- Turns a robot's tool shaft: this toothed wheel sits on the end of a spline nut and is driven by belt.
- Heights run from the nut's end face, positive away from the nut.
- Nut: end 52 mm across, six M5 threads, 10 deep, on a 44 circle. A 25 mm shaft slides through.
- The nut's fixed bearing housing, 66 across, ends at −8. Fixed screw heads on a 75 circle end at −12.5.
- A fixed cover lies at +22. The heads of four screws in it, on a 68 circle, stand toward the wheel and end at +19.8.
- Belt: 25 AT5/420, running from −9 to +16. The driver has 28 teeth and its flanges guide the belt; the ratio is 15:7.
- Torque 36 N m at peak, 200 rpm.
- Enclosed, dry.
- Needed: 400 a year.

A ratio of 15:7 from 28 teeth means 60 teeth, 94.3 across the tips. The belt runs partly beside the fixed bearing housing, so the wheel has to reach back over it.

It is turned from 6061-T6 bar, hobbed and tumbled. The rim is 28 wide, from −10.5 to +17.5, which gives the belt 1.5 to spare on each side. It clears the housing's screw heads by 2, the cover by 4.5 and the cover's screw heads by 2.3. A recess of 70 in the back clears the 66 housing by 2 all round and 3 endways.

A seat 52 across and 5 deep centres the wheel on the nut. The six M5 heads sink into the front and leave a web of 5.5. At 36 N m each screw must hold 36 / 0.022 / 6 = 270 N by friction, a small part of what its clamping gives. The bore is 28, clear of the shaft. No flanges are needed, as the driver has them.

CAD program (build123d, mm):

```python
"""Spline nut pulley."""

import math
from build123d import *

CLEAR = {3: 3.4, 4: 4.5, 5: 5.5, 6: 6.6, 8: 9, 14: 15.5}
COUNTERBORE = {4: 8, 5: 9.5, 6: 11, 8: 14}
LEAD_IN = 0.5
NUT_END = 52
NUT_PULLEY_CIRCLE = 44
NUT_SCREWS = 6
QUILL_WAY = 28
BELT_PITCH = 5
PITCH_LINE = 0.61
BELT_TOOTH, TOOTH_TIP, TOOTH_FLANK = 1.2, 2.5, 25
GROOVE_PLAY, GROOVE_EDGE = 0.02, 0.3  # AT5 zero-backlash grooves: the belt's tooth bears on the floor and on both flanks
MODULE = BELT_PITCH / math.pi
J4_DRIVE = dict(small=28, large=60, length=420, width=25)
J4_PULLEY_WIDTH, J4_PULLEY_FACE, J4_PULLEY_HUB, J4_PULLEY_WEB, J4_PULLEY_ROOM = 28, 17.5, 5, 5.5, 70
UP, DOWN, FLIP = (Align.CENTER, Align.CENTER, Align.MIN), (Align.CENTER, Align.CENTER, Align.MAX), Rot(180, 0, 0)
CUT = Mode.SUBTRACT


def slope(degrees):
    return math.tan(math.radians(degrees))


def polar(radius, degrees, x=0, y=0):
    return x + radius * math.cos(math.radians(degrees)), y + radius * math.sin(math.radians(degrees))


def bolt_circle(count, diameter, x=0):
    """Evenly spaced points, the first half a step off the X axis."""
    return [polar(diameter / 2, (k + 0.5) * 360 / count, x) for k in range(count)]


def above(z, points):
    """Places for holes and screws that enter a face from above."""
    return [Pos(x, y, z) for x, y in points]


def below(z, points):
    return [Pos(x, y, z) * FLIP for x, y in points]


def section(points):
    """The half section (radius, z) of a round piece."""
    return Face(Wire.make_polygon([(r, 0, z) for r, z in points]))


def disc(diameter, z0, z1, mode=Mode.ADD, at=(0, 0)):
    with Locations((*at, min(z0, z1))):
        Cylinder(diameter / 2, abs(z1 - z0), align=UP, mode=mode)


def seat(diameter, depth):
    """A bore with a lead-in, into the face at the present place."""
    r = diameter / 2
    add(Solid.revolve(section([(0, 0), (0, -depth), (r, -depth), (r, -LEAD_IN), (r + LEAD_IN, 0)]), 360, Axis.Z), mode=CUT)


def bored(diameter, depth):
    Cylinder(diameter / 2, depth, align=DOWN, mode=CUT)


def tip_radius(teeth):
    return MODULE * teeth / 2 - PITCH_LINE


def belt_tooth(play=0):
    """The corners of an AT5 tooth, as (along the belt, inward from its pitch line); it starts within the belt's back."""
    tip, height = (TOOTH_TIP + play) / 2, BELT_TOOTH + PITCH_LINE / 2
    root = tip + height * slope(TOOTH_FLANK)
    return [(-root, PITCH_LINE / 2), (root, PITCH_LINE / 2), (tip, PITCH_LINE + BELT_TOOTH), (-tip, PITCH_LINE + BELT_TOOTH)]


def pulley_teeth(teeth):
    """The section of an AT5 pulley, with a groove on the X axis."""
    with BuildSketch() as wheel:
        Circle(tip_radius(teeth))
        with PolarLocations(MODULE * teeth / 2, teeth):
            Polygon(*[(-depth, along) for along, depth in belt_tooth(GROOVE_PLAY)], align=None, mode=CUT)
        fillet([v for v in wheel.vertices() if math.hypot(v.X, v.Y) > tip_radius(teeth) - 0.01], GROOVE_EDGE)
    return wheel.sketch


teeth = J4_DRIVE["large"]
back = J4_PULLEY_WIDTH - J4_PULLEY_FACE
hub = J4_PULLEY_HUB
web = J4_PULLEY_WEB
front = J4_PULLEY_FACE

with BuildPart() as pulley:
    extrude(Pos(0, 0, -back) * pulley_teeth(teeth), back + front)
    Hole(QUILL_WAY / 2)
    if back > hub:
        disc(J4_PULLEY_ROOM, -back, -hub, CUT)
    with Locations(below(-hub, [(0, 0)])):
        seat(NUT_END, hub)
    with Locations(above(front, bolt_circle(NUT_SCREWS, NUT_PULLEY_CIRCLE))):
        bored(CLEAR[5], front)
        bored(COUNTERBORE[5], front - web)

result = pulley.part
```
